A fitter turns this needle to set how fast trapped air escapes at the end of an air cylinder's stroke. It sits in a stepped hole in the cap. Depths run from the cap's side face.

- Bore 6 mm wide to 9 mm depth; M4 x 0.5 thread from there to 16 mm.
- Clear hole 3.5 mm wide to 17.8 mm, ending at the sharp edge of a 2 mm hole. The needle must close that edge and open it gradually over three turns.
- After fitting, the cap's rim is staked to a 5.2 mm opening, its underside 1.3 mm deep. The needle must not pass it.
- O-ring 3.5 x 1.5 mm seals in the 6 mm bore and holds the setting by friction.
- Flat screwdriver, hand force; peaks near 15 bar.
- 4,000 a year.

All the working surfaces are round, so the needle is turned and parted off in one chucking, then slotted. Free-cutting steel suits the fine thread and small cone, and black zinc plating protects it.

The cone runs from 2.6 to 1.4 mm over 4 mm and meets the 2 mm edge at its middle. With a length of 17 mm, the top then lies 2.8 mm deep. From there it can rise 1.5 mm to the staked rim, which is the three turns asked for. Fully open, it frees about 1.25 mm².

The 5.9 mm head guides the needle in its bore and cannot pass the 5.2 mm rim. When the cone seats, the head is still 1.2 mm above the bore's floor and the thread 1.7 mm short of the tapped end, so only the cone can stop it. The O-ring's groove has a 3.6 mm root, which squeezes the cord by 20%. The screwdriver slot is 0.8 mm wide and 1.2 mm deep.

The part in build123d (millimetres):

```python
"""Cushion needle. z = 0 is its own top, not the cap's side face; the tip points to -Z."""

from build123d import *

EDGE = 0.3
GLAND_W = 2
NEEDLE_BORE_D = 6
NEEDLE_THREAD = 4
NEEDLE_HEAD_D, NEEDLE_HEAD_L, NEEDLE_EDGE = NEEDLE_BORE_D - 0.1, 5, 0.2
NEEDLE_GLAND_D = 3.6
NEEDLE_GLAND_AT = 3
NEEDLE_RELIEF_D, NEEDLE_RELIEF_W, NEEDLE_THREAD_END = 3.2, 1.5, 11.5
NEEDLE_STEM_D, NEEDLE_TIP_D, NEEDLE_CONE_L, NEEDLE_L = 2.6, 1.4, 4, 17
SLOT_W, SLOT_DEPTH = 0.8, 1.2
UP = (Align.CENTER, Align.CENTER, Align.MIN)
DOWN = (Align.CENTER, Align.CENTER, Align.MAX)

with BuildPart() as needle:
    Cylinder(NEEDLE_HEAD_D / 2, NEEDLE_HEAD_L, align=DOWN)
    chamfer(needle.edges().filter_by(GeomType.CIRCLE), NEEDLE_EDGE)
    Cylinder(NEEDLE_THREAD / 2, NEEDLE_THREAD_END, align=DOWN)
    chamfer(needle.edges().group_by(Axis.Z)[0], EDGE)
    Cylinder(NEEDLE_STEM_D / 2, NEEDLE_L - NEEDLE_CONE_L, align=DOWN)
    with Locations((0, 0, -NEEDLE_L)):
        Cone(NEEDLE_TIP_D / 2, NEEDLE_STEM_D / 2, NEEDLE_CONE_L, align=UP)
    # O-ring groove and thread relief
    for start, width, root in ((NEEDLE_GLAND_AT - GLAND_W / 2, GLAND_W, NEEDLE_GLAND_D),
                               (NEEDLE_HEAD_L, NEEDLE_RELIEF_W, NEEDLE_RELIEF_D)):
        with BuildSketch(Plane.XY.offset(-start)):
            Circle(NEEDLE_BORE_D / 2)
            Circle(root / 2, mode=Mode.SUBTRACT)
        extrude(amount=-width, mode=Mode.SUBTRACT)
    Box(NEEDLE_BORE_D, SLOT_W, SLOT_DEPTH, align=DOWN, mode=Mode.SUBTRACT)

result = needle.part
```
